Design the piece that holds one tail-rotor blade at 5,900 rpm and lets it turn about its length from −15° to +25°. Distances run outward from the rotor's axis, along an 8 mm stub. Ball bearings of 16 mm outside and 5 mm width start at 9.5 and 26 mm; a thrust bearing of the same outside and width starts at 20.5. They and their end screw go in from the blade's side, except the innermost bearing. The blade's root and spacers make a stack 16.4 mm thick on a 5 mm bolt at 48 mm. A control ball 9 mm wide, on an M3 screw, is centred 18 mm out and 14.5 mm off the blade's axis. The pull is 2 kN. Two per aircraft make 300 a year, in spray and dust.

Most of this part is round about the blade's axis, so it is turned from 7075 bar with its bearing seats, then milled for the fork.

The pull enters at the bolt and leaves at a shoulder at 20.5 mm, which presses the thrust bearing outward. Between the inner seats the bore narrows to 9 mm. That makes the shoulder, and it also leaves solid metal for the control screw, which sits on a flat 10 mm off the axis. Half the ball's width brings its centre to 14.5.

The fork's slot is 16.4 mm, to suit the blade stack. The bearing bore opens to 16.3 mm there, so it leaves the jaws solid round the bolt. The body grows from 21 to 25 mm at the fork and is flattened to 23, which leaves jaws 3.3 mm thick. Each takes half the pull on the bolt: 1,000 / (5 × 3.3) = 61 MPa.

The model, in CadQuery:

```python
"""Tail grip."""

import cadquery as cq

BOTH = (-1, 1)  # the fork's two jaws, along z
LEAD_IN = 0.3
B688 = (8, 16, 5, 10.6)
TIGHT = 0.01
TAIL_GRIP_X, TAIL_BALL_X, TAIL_FLAT_X, TAIL_FORK_X, TAIL_BOLT_X, TAIL_GRIP_END_X = 9.5, 18, 24, 38, 48, 56
TAIL_GRIP_D, TAIL_GRIP_FLAT, TAIL_FORK_D, TAIL_SLOT, TAIL_FORK_FLATS, TAIL_BOLT_HOLE = 21, 10, 25, 16.4, 23, 5.05
TAIL_THRUST, TAIL_THRUST_X, TAIL_THRUST_SHIM = (8, 16, 5, 1.5), 20.5, 0.5  # F8-16M bears 5 kN at rest; blade and grip pull 2 kN
TAIL_OUTER_BEARING_X = TAIL_THRUST_X + TAIL_THRUST[2] + TAIL_THRUST_SHIM


def brick(x, y, z):
    return cq.Workplane("XY").box(x[1] - x[0], y[1] - y[0], z[1] - z[0], centered=False).translate((x[0], y[0], z[0]))


def half_section(outside, bore):
    """The profile that is revolved into a turned piece, from (diameter, x) along its outside and its bore."""
    loop = [(x, d / 2) for d, x in [*outside, *reversed(bore)]]
    return cq.Workplane("XZ").polyline(loop).close()


def grip_fork(body, root, end, slot, flats, bolt_x, bolt_d):
    """Slot, flats and bolt hole of a blade grip."""
    body = body.cut(brick((root, end), (-flats, flats), (-slot / 2, slot / 2)))
    for side in BOTH:
        low, high = sorted((side * flats / 2, side * flats))
        body = body.cut(brick((root, end), (-flats, flats), (low, high)))
    return body.cut(cq.Workplane("XY").center(bolt_x, 0).circle(bolt_d / 2).extrude(flats, both=True))


TAIL_STUB = TAIL_OUTER_BEARING_X + B688[2]
TAIL_SEAT, TAIL_MOUTH = B688[1] - TIGHT, B688[1] + LEAD_IN
TAIL_SEAT_END = TAIL_GRIP_X + B688[2]

outside = [
    (TAIL_GRIP_D - 2 * LEAD_IN, TAIL_GRIP_X),
    (TAIL_GRIP_D, TAIL_GRIP_X + LEAD_IN),
    (TAIL_GRIP_D, TAIL_FORK_X - 7),
    (TAIL_FORK_D, TAIL_FORK_X - 3),
    (TAIL_FORK_D, TAIL_GRIP_END_X - LEAD_IN),
    (TAIL_FORK_D - 2 * LEAD_IN, TAIL_GRIP_END_X),
]
# A stepped bore with a lead-in at each end.
bore = [
    (TAIL_SEAT + 2 * LEAD_IN, TAIL_GRIP_X),
    (TAIL_SEAT, TAIL_GRIP_X + LEAD_IN),
    (TAIL_SEAT, TAIL_SEAT_END),
    (13.5, TAIL_SEAT_END),
    (13.5, TAIL_SEAT_END + 0.5),
    (9, TAIL_SEAT_END + 0.5),
    (9, TAIL_THRUST_X),
    (TAIL_SEAT, TAIL_THRUST_X),
    (TAIL_SEAT, TAIL_STUB + 1),
    (TAIL_MOUTH, TAIL_STUB + 2),
    (TAIL_MOUTH, TAIL_GRIP_END_X - LEAD_IN),
    (TAIL_MOUTH + 2 * LEAD_IN, TAIL_GRIP_END_X),
]

part = half_section(outside, bore).revolve(360, (0, 0, 0), (1, 0, 0))
part = grip_fork(part, TAIL_FORK_X, TAIL_GRIP_END_X, TAIL_SLOT, TAIL_FORK_FLATS, TAIL_BOLT_X, TAIL_BOLT_HOLE)
part = part.cut(brick((TAIL_GRIP_X, TAIL_FLAT_X), (-20, -TAIL_GRIP_FLAT), (-20, 20)))
part = part.cut(cq.Workplane("XZ").center(TAIL_BALL_X, 0).circle(3 / 2).extrude(TAIL_GRIP_FLAT))

result = part
```
